A stepper motor hangs under this bracket and turns a vertical lead screw through a coupling. The bracket holds the motor in line with the screw.

Requirements, from the screw's axis and the motor's flange face:
- Motor: NEMA 42, 8.4 kg, below the bracket. Pilot 55.5 mm, 2 mm high; four screws at ±44.45 mm both ways, M8, put in from below through a 12.5 mm flange.
- Torque up to 12 N m.
- A vertical datum plate stands 80 mm behind the axis. It has 9 mm holes at x = 0 and ±42, 10 mm above the flange face, for M8 screws from behind.
- The 40 mm coupling starts 28 mm above the flange face, and the motor shaft passes up to it.
- Dry indoor air; 50 a year.

Two faces matter: the one under which the motor hangs and the one against the datum plate, square to it. A single milled block of 6061 gives both without a weld to pull them out of true.

The block is 112 wide and reaches from the plate to 56 mm in front of the axis, enough to back the whole motor flange. It is 20 mm thick. That puts the rear M8 threads at mid-height with 6 mm of metal above and below, and leaves 8 mm under the coupling.

The motor's weight acts 80 mm out: 82 N x 80 = 6.6 N m. Against the 10 mm from the screws to the lower edge this pulls 660 N, or 220 N a screw, which is little for M8.

A 55.55 mm bore centres the pilot with 0.05 mm of play and lets the shaft through. The motor's screws go into threads in the shelf, so no nuts have to be held beside the coupling.

The part in OpenSCAD (millimetres):

```openscad
// Motor shelf.

$fn = 96;
eps = 0.01;

PITCH = 1.25;  // M8
LEAD_IN = 0.5;
DOOR_Y = 1200;
DOOR_T = 40;
DOOR_GAP = 18;
FACE = -DOOR_GAP - DOOR_T;
DISC_Y = DOOR_Y - FACE;
CHAMBER_Z = 84;
SLIDE_T = 25;
SLIDE_Z = CHAMBER_Z + SLIDE_T;
SEAL_GAP = 1;
SEAL_PLATE_T = 30;
SEAL_FRONT = SLIDE_Z + SEAL_GAP;
SEAL_BACK = SEAL_FRONT + SEAL_PLATE_T;
PAD_Y = DISC_Y + SEAL_BACK;
SCREW_Y = 1298;
DRIVE_PLATE_T = 20;
SHELF_T = 20;
DRIVE_PLATE_Y = PAD_Y - DRIVE_PLATE_T;
SHELF_SCREW_XS = [-42, 0, 42];
STEPPER_SCREWS = [for (x = [-44.45, 44.45], y = [-44.45, 44.45]) [x, y]];  // NEMA 42

back = DRIVE_PLATE_Y - SCREW_Y;

// A box between limits, its upright edges rounded.
module block(xs, ys, zs, radius) {
    translate([xs[0], ys[0], zs[0]])
        linear_extrude(zs[1] - zs[0])
            offset(r = radius) offset(delta = -radius)
                square([xs[1] - xs[0], ys[1] - ys[0]]);
}

// A hole from the origin along +z; steps are [diameter, depth] corners of the hole's wall.
module drill(steps) {
    rotate_extrude()
        polygon([
            [0, -eps],
            [steps[0][0] / 2, -eps],
            for (s = steps) [s[0] / 2, s[1]],
            [0, steps[len(steps) - 1][1]]
        ]);
}

function plain(d, depth) = [[d, 0], [d, depth]];

function bored(d, depth) = [[d + 2 * LEAD_IN, 0], [d, LEAD_IN], [d, depth]];

// A blind thread with its core hole, which runs on for room pitches.
function tapped(size, depth, pitch = PITCH, room = 2.5) =
    let (core = round((size - pitch + 0.001) * 10) / 10, end = depth + room * pitch)
    [[size, 0], [size, depth], [core, depth], [core, end]];

module motor_shelf() {
    difference() {
        block([-56, 56], [-56, back], [0, SHELF_T], 3);

        drill(bored(55.55, SHELF_T + eps));  // NEMA 42 pilot

        for (p = STEPPER_SCREWS)
            translate(p) drill(plain(8, SHELF_T + eps));

        for (x = SHELF_SCREW_XS)
            translate([x, back, SHELF_T / 2])
                rotate([90, 0, 0]) drill(tapped(8, 20));
    }
}

motor_shelf();
```
